A spring balancer helps to lift a robot's lower arm, and this eye joins its rod to the arm's pin. All distances are from the pin's centre.
- Bearing: a spherical plain bearing is pressed in, outer ring 62 mm across and 22 mm wide.
- Beside the eye: the arm's boss face lies 15 mm to one side, a clamping washer 14 mm to the other. The boss is 72 mm across and the washer 56 mm. Behind the boss, the arm's wall lies 25 mm away.
- Rod: 45 mm across, its end face 88 mm away. An M24 stud joins the two and enters the eye by 27 mm. They are tightened with 600 N m on the bench.
- Load: always a pull, cycling between 13 and 47 kN as the arm moves.
- 300 a year, in a dusty hall.

The pull never reverses but cycles for the machine's whole life, so I want tough metal and no sudden steps. Cast steel in a sand mould gives the blended shape, and only the two faces, the bore and the shank's end with its thread are machined.

The ring has a 56 mm radius, which leaves 25 mm round the bearing. At about 24 mm of width, 47 kN gives a mean 47,000 / (2 × 25 × 24) = 39 MPa. The peak at the bore is several times that, so the ring's flanks run straight into the shank. Sharp inside corners between ring and shank would lie partly across the pull, where cracks can start. So the shank widens with the flanks, with a 20 mm radius where they begin, and it meets the ring's two faces in 5 mm radii. Fatigue at the bore and in these corners is to be tested.

The eye is 26 mm wide, which clears the boss by 2 mm and the washer by 1 mm. The shank is thicker, but it passes the level of the boss's face only 45 mm from the pin's centre, 9 mm outside the boss's rim, and it clears the arm's wall by 3 mm.

The bore is 62 M7, 61.97 to 62.00 mm, and is drawn at its lower limit, so the press takes 0.03 mm at most. A press of 0.06 mm would be too tight: it closes the outer ring's sphere by about 0.04 mm, which can use up the bearing's clearance and make it bind. In the widest bore the ring can be about 0.01 mm loose, so it goes in with retaining compound.

The shank is 44 mm square at its end and has 10 mm of steel round the thread's mouth. It thins toward the ring, which leaves 7 mm at the thread's inner end and 4 mm beside the end of the tapping hole. The section there is still about 2,000 mm², so the mean is only 47,000 / 2,000 = 24 MPa. The tapping hole stops about 11 mm short of the bearing.

The part in CadQuery (millimetres):

```python
"""Balancer eye."""

import math
import cadquery as cq

TIGHT = 0.03  # the bore is 62 M7, and drawn at its lower limit, so far under the bearing's size
PITCH = 3  # M24
TAP_DRILL = 21
POINT = 140
DRAFT = 1.25  # degrees from the parting, on the faces that a pattern forms; cores form the others
LEAD_IN = 1

ROD_END_REACH, ROD_END_R, ROD_END_W, EYE_BEARING_D = 88, 56, 26, 62
SHANK = 22  # half of the shank's width
NECK_Z, NECK_R = -76, 20  # where the flanks meet the shank

half = ROD_END_W / 2 - 1  # of the ring's width as cast

# its flanks run straight from the ring into the shank
lean = math.atan2(NECK_Z, SHANK) + math.acos(ROD_END_R / math.hypot(SHANK, NECK_Z))
ring_x, ring_z = ROD_END_R * math.cos(lean), ROD_END_R * math.sin(lean)
turn = -lean
setback = NECK_R * math.tan(turn / 2)
neck_x, neck_z = SHANK + setback * math.sin(turn), NECK_Z + setback * math.cos(turn)

eye = (
    cq.Workplane("XZ")
    .moveTo(SHANK, -4 - ROD_END_REACH)
    .lineTo(SHANK, NECK_Z - setback)
    .tangentArcPoint((neck_x, neck_z), relative=False)
    .lineTo(ring_x, ring_z)
    .threePointArc((0, ROD_END_R), (-ring_x, ring_z))
    .lineTo(-neck_x, neck_z)
    .tangentArcPoint((-SHANK, NECK_Z - setback), relative=False)
    .lineTo(-SHANK, -4 - ROD_END_REACH)
    .close()
    .extrude(23, taper=DRAFT)
    .mirror("XZ", union=True)
)

# seen from the side; every inside corner between ring and shank has its radius
profile = (
    cq.Workplane("YZ")
    .workplane(offset=-60)
    .polyline([
        (-half, 60), (-half, -40), (-22, -58), (-22, -ROD_END_REACH),
        (22, -ROD_END_REACH), (22, -58), (half, -40), (half, 60),
    ])
    .close()
    .extrude(120)
    .edges(cq.selectors.BoxSelector((-61, -13, -41), (61, 13, -39)))
    .fillet(5)
    .edges(cq.selectors.BoxSelector((-61, -23, -59), (61, 23, -57)))
    .fillet(10)
)
eye = eye.intersect(profile)

# the rims, without the parting line and the shank's end
eye = (
    eye.edges()
    .filter(lambda e: abs(e.Center().y) > 1 and e.BoundingBox().zlen > 1)
    .fillet(3)
)

barrel = (
    cq.Workplane("XZ")
    .circle(37)
    .extrude(ROD_END_W / 2, taper=DRAFT)
    .mirror("XZ", union=True)
)
casting = eye.union(barrel)

# the bearing's bore
bore_r = (EYE_BEARING_D - TIGHT) / 2
face_y = ROD_END_W / 2
bore = (
    cq.Workplane("XY")
    .polyline([
        (0, face_y), (bore_r + LEAD_IN, face_y), (bore_r, face_y - LEAD_IN),
        (bore_r, -face_y - 1), (0, -face_y - 1),
    ])
    .close()
    .revolve(360, (0, 0), (0, 1))
)

# the tapped hole in the shank's end
size, engaged = 24, 27
thread = engaged + 2 * PITCH
depth = engaged + 5 * PITCH
core = TAP_DRILL / 2
tip = core / math.tan(math.radians(POINT / 2))
hole = (
    cq.Workplane("XZ", origin=(0, 0, -ROD_END_REACH))
    .polyline([
        (0, 0), (size / 2, 0), (size / 2, thread), (core, thread),
        (core, depth), (0, depth + tip),
    ])
    .close()
    .revolve(360, (0, 0), (0, 1))
)

result = casting.cut(bore).cut(hole)
```
